A watch button moves further than the switch behind it. Something between the two must take up the difference, so that the case and not the switch stops the finger.

- Switch plunger: 2.0 × 1.2 mm, standing 0.8 mm out of its body. It travels 0.2 mm and needs 1.6 N.
- Button stem: 1.35 mm thick, in line with the plunger. At rest its tip is 1.6 mm from the plunger's end, and it advances 0.8 mm.
- The stem should move freely for about 0.1 mm first, so that the switch is never loaded at rest.
- The part stays on the plunger by itself, through assembly and years of use.
- A circuit board lies 1.65 mm to one side of the axis.
- Two per watch, 40,000 a year, up to 60 °C.

The stem advances 0.8 mm. Free travel takes 0.1 and the plunger 0.2, so 0.5 mm must go into something soft. I choose silicone, which stays elastic at 60 °C and springs back after long use.

A solid pad 1.5 mm thick leaves the 0.1 mm gap in front of the stem. At full stroke it is squeezed by 0.5 / 1.5, a third.

A sleeve with 0.7 mm walls holds it on. Its opening is 1.8 × 1.0 mm, 0.2 under the plunger each way, so it grips by stretching and needs no glue. The sleeve is 0.5 mm long: the plunger stands out 0.8 and sinks 0.2, so 0.1 mm stays free above the switch body.

Outside it measures 3.2 × 2.4 mm, which leaves 0.45 mm to the board for the pad to bulge. It is injection moulded and parted at the open end.

The part in CadQuery (millimetres):

```python
"""Switch cap. Stretched over a switch's plunger. Its pad takes the end of the stroke, so that the case stops the finger."""

import cadquery as cq

PLUNGER = (2, 1.2, 0.8)
CAP_PAD, CAP_WALL, CAP_SLEEVE, CAP_GRIP = 1.5, 0.6, 0.5, 0.2

cap = (
    cq.Workplane("XY", origin=(0, 0, -CAP_SLEEVE))
    .rect(PLUNGER[0] + 2 * CAP_WALL, PLUNGER[1] + 2 * CAP_WALL)
    .extrude(CAP_SLEEVE + CAP_PAD)
    .edges("|Z")
    .fillet(CAP_WALL)
)
socket = cq.Workplane("XY").box(
    PLUNGER[0] - CAP_GRIP, PLUNGER[1] - CAP_GRIP, CAP_SLEEVE, centered=(True, True, False)
).translate((0, 0, -CAP_SLEEVE))

result = cap.cut(socket)
```
